Where a battery cable leaves its plug, the gap between jacket and nut has to be closed to IP67 for any jacket from 11 to 12 mm. The seat in the nut, measured from the inner face of its outlet lip, is 14.3 mm in diameter and 4.8 mm long; the lip has a 13.6 mm opening and a pressed-in ring with a 12.6 mm hole closes the other end. The nut turns round the cable as it is tightened, the cable is gripped elsewhere, and 100,000 plugs are made a year for -30 to +55 °C ambient.

Since this part only seals, it can be soft and touch the cable lightly. Silicone suits the cold and the heat from the conductor.

Two lips of Ø10.4 are 0.3 mm a side under the thinnest jacket and 0.8 mm under the thickest. They taper from 1 mm at the root to 0.4 mm at the tip, so they bend to follow the jacket instead of being crushed, and the nut can still turn round the cable. Between them the bore opens to 13.1 mm, clear of every jacket in the range.

The outside is Ø14.6, which presses 0.15 mm a side into the seat and closes the outer path. At 4.2 mm long, the seal has 0.6 mm of room endways. Both ends are alike, so it cannot be fitted the wrong way round. It is compression moulded and stripped off its core over the lips.

CAD program (CadQuery, mm):

```python
"""Cable seal."""

import cadquery as cq

GROMMET_L, GROMMET_D, GROMMET_BORE = 4.2, 14.6, 13.1
GROMMET_LIP_D, GROMMET_LIP_ROOT, GROMMET_LIP_TIP = 10.4, 1, 0.4


def turned(*outline):
    """A solid about z from (diameter, z) corners."""
    return (
        cq.Workplane("XZ")
        .polyline([(d / 2, z) for d, z in outline])
        .close()
        .revolve(360, (0, 0), (0, 1))
    )


seal = turned(
    (GROMMET_LIP_D, 0),
    (GROMMET_D, 0),
    (GROMMET_D, GROMMET_L / 2),
    (GROMMET_BORE, GROMMET_L / 2),
    (GROMMET_BORE, GROMMET_LIP_ROOT),
    (GROMMET_LIP_D, GROMMET_LIP_TIP),
).mirror("XY", (0, 0, GROMMET_L / 2), union=True)

result = seal
```
